- Job: turns a humanoid robot's torso about an upright axis, ±30°, and stops it hard just beyond.
- Datum: the axis, at the worm's height; up is plus.
- Worm: steel, right-hand, single start, module 2.5, pitch diameter 25, its thread thinned to 2.83 at the pitch line, its axis level and 42.5 from the datum. Wheel torque 12 N m for hours, 18 at peak.
- Slewing ring's inner ring: bore 54, underside at +34, 12 high, four 4.5 holes on radius 34, at 45° to the neck's keys. A 3.5 mm tapping screw comes down through each, to +24.
- Fixed steel plate from +28 to +33: bore 82, with a notch out to radius 46.5, 40° to each side of its middle, which lies square to the neck's keys when the torso faces straight ahead.
- The torso's neck has two opposed keys 12 wide, from +46 up and from radius 23 out.
- A potentiometer's 4 mm D-shaft rises on the axis from -9 to +1.
- Nine leads up to 3.5 mm thick pass through the middle.
- Dry indoor use, greased. Two a year.

Teeth, bearing pilot, stop and sensor drive all sit on one axis, so I make them one piece. Sintered PA12 allows that shape without tooling, and it runs well on greased steel.

24 teeth give a pitch diameter of 60, which fits the 42.5 centres. At 18 N m the mesh carries 600 N, so each gap curves round a wider circle than the worm and three teeth share the load. Below the flange the body narrows to 48 mm, which clears the worm's crest by 3.5 mm.

The 80 mm flange passes the plate's bore and bears under the slewing ring. A 53.9 mm pilot centres it there and rises to +53, where a 12.25 mm slot takes the keys. Four screws clamp the joint, so the slot's room is no lost motion.

A lug of 18° in the plate's notch leaves 31° of travel each way. The bore is 38 mm, widening to 46. One 9 mm spoke crosses it to carry the D-socket, and leads pass on both sides.

The model, in build123d:

```python
"""Waist wheel."""

import math
from functools import cache
from build123d import *

ADD = Mode.ADD
CUT = Mode.SUBTRACT
Y = Vector(0, 1, 0)
Z = Vector(0, 0, 1)
BOTH = (-1, 1)


def sin(degrees):
    return math.sin(math.radians(degrees))


def cos(degrees):
    return math.cos(math.radians(degrees))


def spot(point, up):
    """The place of a screw or a round part: its seat, and the way that its head or axis points."""
    return Location(Plane(origin=point, z_dir=up))


def ring_of(radius, count, start=0):
    return [(radius * cos(start + 360 * k / count), radius * sin(start + 360 * k / count)) for k in range(count)]


LEAD_IN = 0.5  # chamfer of seats and spigots
PILOT = {2.2: 1.7, 2.9: 2.3, 3.5: 2.8, 4.2: 3.4}  # holes that tapping screws cut their thread in
SLIDE = 0.1  # the pilot is so much under the slewing ring's bore, and is dressed by hand to this fit
DOG_ROOM = 0.25  # a dog goes into its slot as printed; screws then clamp the two pieces, so that this room is no lost motion
POT_SHAFT = 4
POT_FLAT = 1.2
POT_REACH = 10
WORM_M = 2.5
WHEEL_TEETH = 24
WHEEL_W = 16
WHEEL_TIP = 66
GASH_D, GASH_TILT = 44, 6.5  # each gap follows a round that is wider than the worm, so that three teeth bear, and in their middle
TOOTH_GAIN = 0.6  # the wheel's teeth are the weaker: they are thickened, and the thread is thinned to match
WAIST = Pos(0, -15, 0)
WAIST_PLATE_Z = 1020
WAIST_PLATE_T = 5
STOP_HALF = 9
SLEW, SLEW_H, SLEW_Z = (110, 84, 54), 12, WAIST_PLATE_Z + WAIST_PLATE_T
NECK_SCREWS = ring_of(34, 4, 45)
WAIST_DRIVE = WAIST * Pos(0, 0, WAIST_PLATE_Z - 28) * Rot(0, 0, -40) * Rot(90, 0, 0)
WAIST_SPIGOT, WAIST_DOGS = (SLEW[2] - SLIDE, 46, SLEW_H + 7), 12  # outside, bore and length of the wheel's pilot; the width of the neck's two keys in its end
WAIST_POT = spot((0, -9, 0), Y)


def block(x, y, z, mode=ADD, r=0, along=Axis.Z, at=Location()):
    """A block between limits, with its edges along one axis rounded."""
    (x0, x1), (y0, y1), (z0, z1) = sorted(x), sorted(y), sorted(z)
    solid = Solid.make_box(x1 - x0, y1 - y0, z1 - z0, Plane((x0, y0, z0)))
    add((solid.fillet(r, solid.edges().filter_by(along)) if r else solid).moved(at), mode=mode)


def span(width, middle=0):
    return middle - width / 2, middle + width / 2


def turned(profile, at=Location(), mode=ADD):
    """Revolves (radius, height) corners about the z axis of a place."""
    section = Face(Wire.make_polygon([(r, 0, z) for r, z in profile]))
    add(Solid.revolve(section, 360, Axis.Z).moved(at), mode=mode)


def spigot(d, root, tip):
    """A journal with a lead-in at its tip."""
    length = (Vector(tip) - Vector(root)).length
    turned([(0, 0), (d / 2, 0), (d / 2, length - LEAD_IN), (d / 2 - LEAD_IN, length), (0, length)], spot(root, Vector(tip) - Vector(root)))


def holes(places, d, depth, start=0, mode=CUT, at=Location()):
    """A hole (or a boss) under each screw's seat, from start to depth; a negative start lies above the seat."""
    add([Solid.make_cylinder(d / 2, depth - start, Plane((0, 0, -depth))).moved(at * place) for place in places], mode=mode)


def outline(corners):
    """A face in XY through corners (u, v) or (u, v, radius)."""
    face = Face(Wire.make_polygon([(c[0], c[1], 0) for c in corners]))
    for u, v, r in (c for c in corners if len(c) > 2):
        face = face.fillet_2d(r, [face.vertices().sort_by_distance((u, v, 0))[0]])
    return face


def prism(axis, corners, limits):
    """Corners (y, z) extruded along X, (x, z) along Y or (x, y) along Z, between limits."""
    low, high = sorted(limits)
    plane = {"X": Plane.YZ.offset(low), "Y": Plane.XZ.offset(-high), "Z": Plane.XY.offset(low)}[axis]
    face = corners if isinstance(corners, Face) else outline(corners)
    return Solid.extrude(face.moved(plane.location), plane.z_dir * (high - low))


def slab(axis, corners, limits, mode=ADD, at=Location()):
    add(prism(axis, corners, limits).moved(at), mode=mode)


def flatted(d, flat, limits):
    """A round along z with a flat on its +x side."""
    half = math.sqrt(d * d / 4 - flat * flat)
    rim = Wire([Edge.make_three_point_arc((flat, half), (-d / 2, 0), (flat, -half)), Edge.make_line((flat, -half), (flat, half))])
    return prism("Z", Face(rim), limits)


def half_gap(module, count, thin, r):
    """Half the angle between two involute teeth of 20 degrees, at a radius; thin is taken off each tooth."""
    pitch = module * count / 2
    base = pitch * cos(20)
    involute = lambda r: math.degrees(math.sqrt(r * r - base * base) / base - math.acos(base / r))
    return 90 / count + math.degrees(thin / 2 / pitch) + involute(max(r, base)) - involute(pitch)


@cache
def worm_wheel(gaps=range(WHEEL_TEETH)):
    """The throated rim for the worm, about y: each gap curves round the worm and leans with its thread."""
    pitch = WORM_M * WHEEL_TEETH / 2
    base, throat, root = pitch * cos(20), pitch + WORM_M, pitch - 1.25 * WORM_M
    flank = lambda r, s: (r * cos(a := half_gap(WORM_M, WHEEL_TEETH, -TOOTH_GAIN, r)), 0, s * r * sin(a))
    arcs = [Edge.make_three_point_arc(*[flank(r, s) for r in (base, pitch, throat + 0.4)]) for s in BOTH]
    floor = Wire.make_polygon([flank(base, -1), flank(root, -1), flank(root, 1), flank(base, 1)], close=False)
    section = Face(Wire([*arcs, *floor.edges(), Edge.make_line(arcs[0] @ 1, arcs[1] @ 1)]))
    cutter = Axis((pitch + GASH_D / 2, 0, 0), Z)
    gash = Solid.revolve(section, 70, cutter).rotate(cutter, -35).rotate(Axis.X, -GASH_TILT)
    with BuildPart() as part:
        Cylinder(WHEEL_TIP / 2, WHEEL_W, rotation=(90, 0, 0))
        Torus(pitch + GASH_D / 2, GASH_D / 2 - WORM_M, rotation=(90, 0, 0), mode=CUT)
        add([gash.moved(Rot(0, -360 * k / WHEEL_TEETH, 0)) for k in gaps], mode=CUT)
    return part.part


def pot_key(at):
    add(flatted(POT_SHAFT + 0.1, POT_FLAT + 0.05, (0, POT_REACH + 1)).moved(at), mode=CUT)


def disc(d, middle=(0, 0)):
    return Face(Wire.make_circle(d / 2)).moved(Pos(*middle))


@cache
def make_waist_wheel():
    """From the brief's datum, but with +y up, and the worm along z on the +x side: teeth, the flange under the slewing ring, the pilot through it, a stop lug, and a spoke for the potentiometer."""
    top = SLEW_Z + 1 - WAIST_DRIVE.position.Z
    upright = WAIST_DRIVE.inverse() * WAIST * Pos(0, 0, WAIST_DRIVE.position.Z)
    with BuildPart() as part:
        add(worm_wheel())
        turned([(0, 0), (24, 0), (24, 18), (40, 23), (40, top), (0, top)], upright)
        slab("Z", (outline([(0, 0), (60 * sin(STOP_HALF), 60 * cos(STOP_HALF)), (-60 * sin(STOP_HALF), 60 * cos(STOP_HALF))]) & disc(92)).face(), (top - 5.5, top - 1.5), at=upright)
        outside, bore, length = WAIST_SPIGOT
        spigot(outside, (0, top, 0), (0, top + length, 0))
        block(span(SLEW[1]), span(WAIST_DOGS + DOG_ROOM), (top + SLEW_H - 0.5, top + length), CUT, at=upright)
        turned([(0, -WHEEL_W), (19, -WHEEL_W), (19, top - 8), (bore / 2, top), (bore / 2, top + length), (0, top + length)], upright, CUT)
        block(span(44), span(WHEEL_W), span(9))
        pot_key(WAIST_POT)
        holes([upright * Pos(x, y, top) for x, y in NECK_SCREWS], PILOT[3.5], 12)
    return part.part


result = make_waist_wheel()
```
